Two hinge arms carry the hood of a plate washer on an upright steel bulkhead; 600 a year. Datum: the pivot's axis; y back, z up, mm.

- Bulkhead face at y 11.5. M3 screws come through it from behind at z −20 and −31.
- Each arm holds a friction insert, 6 in diameter and 8 long, pressed in on the pivot's axis. It resists turning with 0.06 N m.
- The hood's top is a sheet between z 5 and z 8 when shut, with its rear edge at y 7. It opens 111.5 degrees, front upward, and its rear edge then swings down between pivot and bulkhead.
- A rest block on the hood passes below, never nearer to the pivot than 39.
- The hood's wall passes 0.5 beside the insert's outer end.
- Salt splashes.

The pivot lies under the hood's top, so the top's rear edge needs somewhere to go when the hood opens. That makes the hinge a gooseneck: a foot on the bulkhead, a throat 14 mm below the pivot, and a neck that rises in front of it to the knuckle.

The knuckle has a radius of 4.5 mm, so the sheet turns round it with 0.5 mm to spare and leaves 1.5 mm of metal round the insert. The neck's rear side leans by 21.5 degrees, parallel to the open sheet, and keeps the same gap. A 3 mm radius in the throat leaves the neck 5.2 mm thick at its thinnest. The friction torque stresses it by less than 2 MPa.

The foot ends at z −36, and its farthest corner is 37.8 mm from the pivot, inside the rest block's path. It has two M3 threads 6 mm deep. The arm is 8 mm wide, as long as the insert, milled from 6061 flat bar and anodised. It is symmetrical, so one part serves both sides.

The model, in CadQuery:

```python
"""Hinge. A gooseneck: the rear edge of the hood's top swings into its throat."""

from math import acos, atan2, cos, degrees, hypot, radians, sin, tan
import cadquery as cq

PITCH = {3: 0.5, 4: 0.7}
LEAD_IN = 0.4
LEFT = -165
ROOF = 185
BULKHEAD = 147
SHEET = 1.5
SKIN = 1.2
BEND_R = 1.5
BEND = BEND_R + SHEET
HOOD_W = 163
HOOD_TOP = 8
CHEEK_FOOT = -50
HOOD_AT = cq.Vector(LEFT + HOOD_W / 2, 135.5, 174)
KNUCKLE_R = 4.5
HINGE_W = 8
HINGE_HOLES = (-20, -31)
HINGE_THREAD = 6
HINGE_THROAT, THROAT_R, HINGE_KNEE, HINGE_STRIP = -14, 3, -26, 10.5
TORQUE_D = 6
REST = (10, 5)
HINGE_BACK = BULKHEAD - HOOD_AT.y
HOOD_STOP = (HINGE_BACK + BEND, ROOF - SKIN - BEND - HOOD_AT.z)  # the middle of the bulkhead's top bend, on which the open hood leans
HOOD_OPEN = round(degrees(atan2(*HOOD_STOP) + acos((HOOD_TOP + BEND) / hypot(*HOOD_STOP))), 1)
HINGE_FOOT = CHEEK_FOOT + REST[0] + 4


def tapped_hole(d, depth):
    """A blind thread, with its core hole three pitches deeper."""
    core, end = d - PITCH[d], depth + 3 * PITCH[d]
    return (
        cq.Workplane("XY")
        .polyline([(0, 0), (d / 2, 0), (d / 2, -depth), (core / 2, -depth), (core / 2, -end), (0, -end - 0.3 * core)])
        .close()
        .revolve(360, (0, 0), (0, 1))
    )


lean, strip = radians(HOOD_OPEN - 90), HINGE_BACK - HINGE_STRIP
nape = (KNUCKLE_R * cos(lean), -KNUCKLE_R * sin(lean))
throat = (nape[0] + (HINGE_THROAT - nape[1]) * tan(lean), HINGE_THROAT)
hinge = (
    cq.Workplane("YZ")
    .moveTo(-KNUCKLE_R, 0)
    .lineTo(-KNUCKLE_R, HINGE_KNEE)
    .lineTo(strip, HINGE_FOOT)
    .lineTo(HINGE_BACK, HINGE_FOOT)
    .lineTo(HINGE_BACK, HINGE_THROAT)
    .lineTo(*throat)
    .lineTo(*nape)
    .threePointArc((0, KNUCKLE_R), (-KNUCKLE_R, 0))
    .close()
    .extrude(HINGE_W / 2, both=True)
)

# a through bore with a lead-in at each end
hinge = (
    hinge.faces(">X")
    .workplane(origin=(0, 0, 0))
    .hole(TORQUE_D)
    .edges(cq.selectors.RadiusNthSelector(0))
    .chamfer(LEAD_IN)
)
hinge = hinge.edges("|X").edges(cq.selectors.NearestToPointSelector((0, *throat))).fillet(THROAT_R)

for z in HINGE_HOLES:
    hinge = hinge.cut(tapped_hole(3, HINGE_THREAD).translate((0, HINGE_BACK, z)))

result = hinge
```
